- A small hinged lid that presses a glass fibre onto a flat seat. Two sit on fibre holders, two on a sleeve heater: 10,000 a year.
- Datum: seat face z = 0, fibre along x at y = 0 (mm).
- Hinge: 2 mm pin along x at y = 6.5, z = 2.4, between lugs 12.5 apart.
- Seat: runs from y = -9 to 9, with a 4 mm magnet flush at y = -5.7.
- The lid carries a matching 4 x 2 magnet and a rubber pad, 11 x 5 x 1, centred over the fibre.
- The fibre must hold against a pull of 2.5 N.
- On the heater a wall stands at y = -11.5, and one finger must still open the lid. On the holders a roof closes 18 above the seat.
- Once open, it must stay open by itself.

Everything the lid needs can lie in one cross-section, so it is a 6063-T6 extrusion sawn 12 mm wide, drilled and anodised. At 10,000 a year that saves milling each one.

The magnet is 12.2 mm from the hinge and the fibre 6.5 mm, so the pad presses with 1.9 times the magnet's pull. The magnets stay 0.3 mm apart, which lets the lid bear on its pad alone.

With the wall so close, a finger cannot get under the front lip. A fin 8 mm high stands over the hinge instead, and pushing it back opens the lid. For 7 N at the pad it takes 7 x 6.5 / 10 = 4.6 N at the fin's tip.

The lower rear corner is rounded to 2 mm about the pin and clears the seat. The upper one, 2.8 mm from the pin, strikes the seat at 103 degrees, so the lid rests past upright.

CAD program (OpenSCAD, mm):

```openscad
// Clamp lid.

$fn = 96;

LID_WIDTH = 12;
KNUCKLE = 2;
LID_HINGE = [6.5, 2.4];
LID_MAGNET = -5.7;
PAD = [11, 5, 1];
MAGNET = [4, 2];
MAGNET_GAP = 0.3;  // the gap lets the lid bear on its pad alone
FIN = 1.6;
FIN_HEIGHT = 8;  // a fingertip pushes it back to open a lid
eps = 0.01;

function xy(c) = [c[0], c[1]];
function unit(v) = v / norm(v);

// The arc of radius r that rounds corner c between its neighbours a and b.
function arc(a, c, b, r) =
    let (
        u = unit(a - c),
        v = unit(b - c),
        half = acos(u * v) / 2,
        centre = c + unit(u + v) * r / sin(half),
        from = c + u * r / tan(half) - centre,
        to = c + v * r / tan(half) - centre,
        start = atan2(from[1], from[0]),
        sweep = sign(cross(from, to)) * (180 - 2 * half),
        steps = ceil($fn * abs(sweep) / 360)
    )
    [for (i = [0 : steps])
        let (angle = start + sweep * i / steps)
        centre + r * [cos(angle), sin(angle)]];

// A polygon in which a corner with a third number is rounded by it.
module rounded(corners, width) {
    n = len(corners);
    points = [
        for (i = [0 : n - 1])
            let (c = corners[i])
            each len(c) == 3
                ? arc(xy(corners[(i + n - 1) % n]), xy(c), xy(corners[(i + 1) % n]), c[2])
                : [c]
    ];
    rotate([90, 0, 90])
        linear_extrude(height = width, center = true)
            polygon(points);
}

LID_BACK = LID_HINGE[0] + KNUCKLE;
LID_TOP = LID_HINGE[1] + KNUCKLE;
FIN_Y = [LID_HINGE[0] + FIN / 2, LID_HINGE[0] - FIN / 2];
LID_SECTION = [
    [LID_BACK, LID_TOP],
    [FIN_Y[0], LID_TOP, 0.4],
    [FIN_Y[0], LID_TOP + FIN_HEIGHT, 0.6],
    [FIN_Y[1], LID_TOP + FIN_HEIGHT, 0.6],
    [FIN_Y[1], LID_TOP, 1.5],
    [-10.7, LID_TOP, 0.8],
    [-10.7, 2.6, 0.5],
    [-8.7, 2.6, 0.4],
    [-8.7, MAGNET_GAP, 0.4],
    [-2.8, MAGNET_GAP, 0.4],
    [-2.8, PAD[2]],
    [3.5, PAD[2]],
    [4.1, LID_HINGE[1] - KNUCKLE],
    [LID_BACK, LID_HINGE[1] - KNUCKLE, KNUCKLE]
];

module hinge_hole() {
    translate([0, LID_HINGE[0], LID_HINGE[1]])
        rotate([0, 90, 0])
            cylinder(d = 2.05, h = LID_WIDTH + 2, center = true);
}

// the magnet's hole ends in a drill point
module magnet_hole() {
    r = (MAGNET[0] + 0.1) / 2;
    depth = MAGNET[1] + 0.1;
    translate([0, LID_MAGNET, MAGNET_GAP])
        rotate_extrude()
            polygon([[0, -eps], [r, -eps], [r, depth], [0, depth + 0.6 * r]]);
}

difference() {
    rounded(LID_SECTION, LID_WIDTH);
    hinge_hole();
    magnet_hole();
}
```
